The back of a laboratory oven's steel case has an opening 610 mm wide and 588 mm high, and needs a removable cover that lets warm air out. Measured from the opening's centre, the case has 3.3 mm pilot holes for 4.2 mm tapping screws at 313 mm to each side, at mid-height and 260 mm above and below it. Seen from behind, a 40 mm vacuum flange passes through the cover 150 mm to the right and 199 mm up, and a hose nozzle with a 19 mm hexagon passes 150 mm to the left at the same height; both are fixed to the chamber. The heaters' terminals and two valve coils, all at 120 V, lie behind the cover, so it must be earthed; a lead from the case ends in an M5 ring terminal. The oven stands indoors, and 1,000 covers are needed a year.

The cover has to close the opening, breathe, and slip over two fixed ports. It is a flat 1.5 mm steel sheet, 648 x 626 mm, so it laps the opening by 19 mm all round and needs no folds. A turret punch makes holes and louvres in one setting, without a die of its own, and the sheet is powder-coated.

Sixteen like louvres, 60 x 10 mm and 5 mm high, come from one tool. They open downward, so drips run off. Their rows sit 55 mm below a symmetrical layout; otherwise the top row would cut into the pump port's hole. That hole is 44 mm and clears the flange by 2 mm all round. The other is 24 mm, for a hexagon 21.9 mm across its corners. Six 5 mm holes take the screws.

The screws can't be trusted to earth a powder-coated sheet. An M5 x 10 weld stud on the inside takes the earth lead, 200 mm to the right of the centre as seen from behind and 76 mm below it, clear of louvres and ports. It is a bought part and not in the model; it is welded on before coating and masked, so that the terminal meets bare metal.

The model, in FreeCAD:

```python
"""Rear cover."""

import FreeCAD as App
import Part
from FreeCAD import Vector

W = 810
CASTOR_H = 70
SKIN = 1.5
BASE_RIM = 40
DOOR_W = 660
XC = (W - DOOR_W) / 2
REAR_HATCH = (610, 588)
COVER_LAP = 19
REAR_Z = CASTOR_H + BASE_RIM + 2 + REAR_HATCH[1] / 2
LOUVRE, LOUVRE_PITCH, LOUVRE_Z = (60, 10, 5), (95, 30), 160
COVER_HOLE = 5
REAR_SCREWS = [(u * (REAR_HATCH[0] / 2 + 8), v * 260) for u in (-1, 1) for v in (-1, 0, 1)]
PORT_Z = 605
PUMP_X = XC - 150
PURGE_X = XC + 150
KF_D = 40


def prism(points, direction):
    return Part.Face(Part.makePolygon(points + points[:1])).extrude(direction)


def cut(shape, points, d, depth=20):
    """Holes through one wall, at points of the plane that lies on it."""
    return shape.cut([Part.makeCylinder(d / 2, depth, Vector(x, y, -depth / 2)) for x, y in points])


def louvres():
    """Middles of a cover's louvres: two rows of four, above and below."""
    return [((i - 1.5) * LOUVRE_PITCH[0], s * LOUVRE_Z + (j - 0.5) * LOUVRE_PITCH[1]) for s in (-1, 1) for j in range(2) for i in range(4)]


def cover(hatch, screws, vents):
    l, w, h = LOUVRE
    wedge = prism([Vector(-l / 2, -w / 2, 0), Vector(-l / 2, w / 2, 0), Vector(-l / 2, -w / 2, h)], Vector(l, 0, 0))
    ends = prism(
        [Vector(-l / 2, -w, 0), Vector(l / 2, -w, 0), Vector(l / 2 - h, -w, h), Vector(-l / 2 + h, -w, h)],
        Vector(0, 2 * w, 0),
    )
    hood = wedge.common(ends).Solids[0]

    length, width = hatch[0] + 2 * COVER_LAP, hatch[1] + 2 * COVER_LAP
    part = Part.makeBox(length, width, SKIN, Vector(-length / 2, -width / 2, 0))
    part = part.multiFuse([hood.translated(Vector(x, y, SKIN)) for x, y in vents]).removeSplitter()
    part = part.cut([hood.translated(Vector(x, y, 0)) for x, y in vents])
    return cut(part, screws, COVER_HOLE)


REAR_PORTS = [((XC - PUMP_X, PORT_Z - REAR_Z), KF_D + 4), ((XC - PURGE_X, PORT_Z - REAR_Z), 24)]
REAR_LOUVRES = [(u, v - 55) for u, v in louvres()]

part = cover(REAR_HATCH, REAR_SCREWS, REAR_LOUVRES)
for at, d in REAR_PORTS:
    part = cut(part, [at], d)

result = part.removeSplitter()
Part.show(result)
```
